Between a robot purifier's driving base and its filter lies a round floor that carries everything above. From the robot's axis, front at −y and z = 0 at the floor's underside, it is bolted down, through a 3 mm liner that lies under it, with M4 screws at (±22, −56) and (±76, 56), and carries four posts, 24 × 14 mm, centred at (±112, −112) and (±140, 70), each of which may push or pull 140 N; their feet stand at z = 13 mm, each held from below by two 3.5 mm screws, 16 mm apart and 4 mm in from the post's outer long face. The outer shell leaves a radius of 177 mm. The floor also roofs an open slot, where a lidar turns at (0, −135) with its top at z = −18 mm. A hand-turned seat for the 250 mm filter rides on it with six feet at radius 101.5 mm and must sink about 4 mm in 35° and stay put, its 22 mm wide lever pointing rearward. Cables need 18 mm holes at (±138, 4) and a 14 mm one in the centre; 20,000 a year.

The posts stand well outside the bolts. From a front post to its nearest bolt is 106 mm, so 140 N would put about 99 MPa into a flat plate 3 mm thick and 100 mm wide, more than PC-ABS bears. The plate therefore gets a hollow ring, 13 mm high overall, between post and bolt. It is cored from below into 48 cells, so its walls stay thin; only where one of the seat's ramps backs onto it is the plastic 5.1 mm thick, and it may sink a little there, out of sight under the seat. Low ribs tie the ring to the post plinths.

Inside the ring, six helical ramps carry the seat. A lead of 42 mm a turn lowers it 4.1 mm in 35°. At that radius the slope is 3.8°, shallow enough to lock by friction. Two hollow pegs stop the lever at either end, and four short ribs locate the filter.

The bolt holes are 6.2 mm, to pass steel sleeves, 6 mm long for floor and liner together, that keep the preload off the plastic. A notch at the rear edge lets fingers reach behind the cover. Injection moulding makes ramps, ring and pegs together.

The model, in CadQuery:

```python
"""Filter deck. The slot's ceiling, stiffened by a hollow ring; it carries the four posts, and inside the ring the ramps of the filter seat.
Here z counts from the ground, so the deck's underside lies at z = 150."""

import math
import cadquery as cq

WAIST_Z = 150
WALL = 2.5
SHELL = 3
DRAFT = 0.6
SMALL_CORNER_R = 1.2
RIB_R = 0.7
TOWERS = [(22, -56), (-22, -56), (76, 56), (-76, 56)]
LIMITER_D = 6
LIDAR_Y = -135
TRUNK_HOLES = [(138, 4), (-138, 4)]
GROMMET_HOLE = 18
DECK_Z = 153
DECK_R = 176.2
POST_Z = 163
POST_W = 24
POST_H = 14
POST_PORTS = [(8, 4), (-8, 4)]
FRONT_POST = (112, -119)
REAR_POST = (140, 77)
FILTER_R = 125
FILTER_Z = 176
FOAM_T = 4
SQUEEZE = 1.3
BEAD_H = 1.8
RIB_RING = (107, 118)
RING_CELLS = 48
TWIST = 35
TWIST_LEAD = 42
RAMPS = 6
FOOT_R = 101.5
LEVER_W = 22
LEVER_STOP_R = 140
LEVER_STOP_D = 6
UV_PORT = 14
SIDES = (1, -1)


def sin(angle):
    return math.sin(math.radians(angle))


def cos(angle):
    return math.cos(math.radians(angle))


def around(r, angle):
    """The spot on a circle, by its angle from the front."""
    return (r * sin(angle), -r * cos(angle))


def spot_on(at, x, y):
    """Where the spot (x, y) of a post lies on the deck."""
    return (at * cq.Location((x, y, 0))).toTuple()[0][:2]


POSTS = [cq.Location((s * FRONT_POST[0], FRONT_POST[1], 0)) for s in SIDES] + [
    cq.Location((s * REAR_POST[0], REAR_POST[1], 0), (0, 0, 1), 180) for s in SIDES
]
POST_SCREWS = [spot_on(at, *p) for at in POSTS for p in POST_PORTS]
BEAD_Z = FILTER_Z - FOAM_T + SQUEEZE
SEAT_UNDER = BEAD_Z - BEAD_H - WALL


def turned(*points):
    """The solid that an outline of (radius, z) sweeps about z."""
    return cq.Workplane("XZ").polyline(points).close().revolve(360, (0, 0), (0, 1))


def peg(d, root, tip):
    """A pin of diameter d at its tip, which grows toward its root by the draft."""
    grow = abs(tip - root) * math.tan(math.radians(DRAFT))
    return turned((0, root), (d / 2 + grow, root), (d / 2, tip), (0, tip))


def wall(a, b, thick, root, tip):
    """A drafted rib from a to b, thick at its tip."""
    grow = 2 * abs(tip - root) * math.tan(math.radians(DRAFT))
    plane = cq.Plane(
        origin=((a[0] + b[0]) / 2, (a[1] + b[1]) / 2, root),
        xDir=(b[0] - a[0], b[1] - a[1], 0),
        normal=(0, 0, 1 if tip > root else -1),
    )
    return cq.Workplane(plane).rect(math.dist(a, b) + grow, thick + grow).extrude(abs(tip - root), taper=DRAFT)


def ring_wall(r, thick, root, tip):
    """A drafted round rib, thick at its tip."""
    half = thick / 2 + abs(tip - root) * math.tan(math.radians(DRAFT))
    return turned((r - half, root), (r + half, root), (r + thick / 2, tip), (r - thick / 2, tip))


def at_each(spots, solid):
    return cq.Workplane("XY").pushPoints(spots).eachpoint(lambda at: solid.val().moved(at))


def in_circle(count, solid):
    return at_each([cq.Location((0, 0, 0), (0, 0, 1), 360 * k / count) for k in range(count)], solid)


def inside_corners(body, where):
    """The sharp inside corners that the body has so far, whose middle lies where that says."""
    solid = body.solids().val()
    corners = []
    for edge in solid.Edges():
        spot = edge.positionAt(0.5)
        if not where(spot):
            continue
        normals = [face.normalAt(spot) for face in edge.ancestors(solid, "Face").Faces()]
        if len(normals) != 2 or normals[0].cross(normals[1]).Length <= 0.5:
            continue
        # beside an inside corner, a step out of one face leads into the material under the other
        if solid.isInside(spot + (normals[0] - normals[1]) * 0.01):
            corners.append(edge)
    return corners


def radius_of(spot):
    return math.hypot(spot.x, spot.y)


def holes(spots, d, top=DECK_Z):
    """Straight pins that cut holes from the deck's underside up to top."""
    return cq.Workplane("XY", origin=(0, 0, WAIST_Z)).pushPoints(spots).circle(d / 2).extrude(top - WAIST_Z)


def post_plinth(grow, root, tip):
    base = cq.Sketch().rect(POST_W + 5 + 2 * grow, POST_H + 5 + 2 * grow).vertices().fillet(3.5 + grow)
    plinth = cq.Workplane("XY", origin=(0, POST_H / 2, root)).placeSketch(base).extrude(tip - root, taper=1)
    return at_each(POSTS, plinth)


def lidar_bulge(inset=0):
    """The shallow bulge of the slot's ceiling over the lidar."""
    low = WAIST_Z - 5 + inset
    bulge = turned((0, low), (24 - inset / 2, low), (33 - inset / 2, WAIST_Z + inset), (0, WAIST_Z + inset))
    return bulge.translate((0, LIDAR_Y - 6, 0))


def ramp_top(angle):
    return DECK_Z + 0.3 + TWIST_LEAD * angle / 360


def ramp():
    """All that lies under one helical ramp of the filter seat; it rises anticlockwise from one rib of the deck to the next."""
    sections = []
    for a in range(0, 360 // RAMPS + 1, 10):
        corners = [(-5, WAIST_Z), (5, WAIST_Z), (5, ramp_top(a)), (-5, ramp_top(a))]
        points = [cq.Vector((FOOT_R + u) * cos(a), (FOOT_R + u) * sin(a), z) for u, z in corners]
        sections.append(cq.Wire.makePolygon(points, close=True))
    return cq.Workplane(obj=cq.Solid.makeLoft(sections))


def ramp_track():
    """The ring from which the ramps are cut; its inner foot blends into the deck."""
    r, z = FOOT_R - 1.4, DECK_Z - 0.05
    points = [(r - 1, DECK_Z - 1), (FOOT_R + 2, DECK_Z - 1), (FOOT_R + 2, POST_Z), (r + 0.1, POST_Z), (r, z), (r - 1, z)]
    section = (
        cq.Sketch()
        .polygon(points + points[:1])
        .vertices(cq.selectors.NearestToPointSelector((r, z, 0)))
        .fillet(RIB_R)
    )
    return cq.Workplane("XZ").placeSketch(section).revolve(360, (0, 0), (0, 1))


def ring_hollow(root, tip):
    return ring_wall(sum(RIB_RING) / 2, RIB_RING[1] - RIB_RING[0] + 3.4, root, tip)


def ring_cell():
    """The room between two cross ribs of the deck's hollow ring."""
    cell = ring_hollow(WAIST_Z, POST_Z - 2.7)
    for s in SIDES:
        rib = wall((RIB_RING[0] - 4, 0), (RIB_RING[1] + 4, 0), 1.8, POST_Z, WAIST_Z)
        cell = cell.cut(rib.rotate((0, 0, 0), (0, 0, 1), 180 + s * 180 / RING_CELLS))
    return cell.solids("<X").edges("not <Z").fillet(SMALL_CORNER_R)


LEVER_STOP = TWIST / 2 + math.degrees(math.asin((LEVER_W + LEVER_STOP_D + 0.2) / 2 / LEVER_STOP_R))  # from the rear

top, (inner, outer) = POST_Z, RIB_RING
part = cq.Workplane("XY", origin=(0, 0, WAIST_Z)).circle(DECK_R).extrude(DECK_Z - WAIST_Z)
ring = turned(
    (inner - 4.2, DECK_Z), (inner - 4, top - 1.8), (inner, top), (outer, top), (outer + 4, top - 1.8), (outer + 4.2, DECK_Z)
)
part = part.union(ring.rotate((0, 0, 0), (0, 0, 1), 90))
part = part.union(in_circle(RAMPS, wall((34, 0), (inner - 3.4, 0), 1.8, DECK_Z, DECK_Z + 7.6)))
part = part.union(ring_wall(34, 1.8, DECK_Z, DECK_Z + 8).rotate((0, 0, 0), (0, 0, 1), 90))
for s in SIDES:
    for a in (22, 66, 104, 140):
        part = part.union(wall(around(outer + 3.4, s * a), around(170, s * a), 1.8, DECK_Z, DECK_Z + 7))
for s in SIDES:
    a = 180 + s * LEVER_STOP
    part = part.union(wall(around(outer + 3.4, a), around(LEVER_STOP_R, a), 1.8, DECK_Z, DECK_Z + 7))
stops = [around(LEVER_STOP_R, 180 + s * LEVER_STOP) for s in SIDES]
part = part.union(at_each(stops, peg(LEVER_STOP_D, DECK_Z, SEAT_UNDER - 3)))
for a in (30, -30, 80, -80):  # the filter's stops
    part = part.union(wall(around(FILTER_R + 0.8, a), around(FILTER_R + 12, a), 2, DECK_Z, FILTER_Z + 9))
part = part.union(post_plinth(0, DECK_Z, POST_Z))
for end in [spot_on(at, s * POST_W / 2, 5) for at in POSTS for s in SIDES]:
    scale = (outer + 3.4) / math.hypot(*end)
    part = part.union(wall((end[0] * scale, end[1] * scale), end, 1.8, DECK_Z, DECK_Z + 7))
corners = inside_corners(part, lambda spot: spot.z < DECK_Z + 6 and not FOOT_R < radius_of(spot) < inner)
part = part.newObject(corners).fillet(SMALL_CORNER_R)

part = part.union(in_circle(RAMPS, ramp().intersect(ramp_track())))
part = part.union(lidar_bulge().cut(ring_hollow(WAIST_Z - 6, DECK_Z)))
part = part.cut(lidar_bulge(SHELL).cut(peg(2 * (outer + 4.4 + SMALL_CORNER_R), WAIST_Z - 6, DECK_Z)))
part = part.cut(at_each(stops, peg(LEVER_STOP_D - 3.2, SEAT_UNDER - 3, DECK_Z + 1)))
part = part.cut(post_plinth(-WALL, WAIST_Z, POST_Z - SHELL))
grip = cq.Workplane("XY", origin=(0, DECK_R, WAIST_Z)).rect(60, 36).extrude(DECK_Z - WAIST_Z).edges("|Z").fillet(8)
part = part.cut(grip)  # fingers hook behind the rear cover here
part = part.cut(holes(POST_SCREWS, 3.9, POST_Z))
part = part.cut(holes(TOWERS, LIMITER_D + 0.2))
part = part.cut(holes(TRUNK_HOLES, GROMMET_HOLE))
part = part.cut(holes([(0, 0)], UV_PORT))
part = part.cut(in_circle(RING_CELLS, ring_cell()))

result = part
```
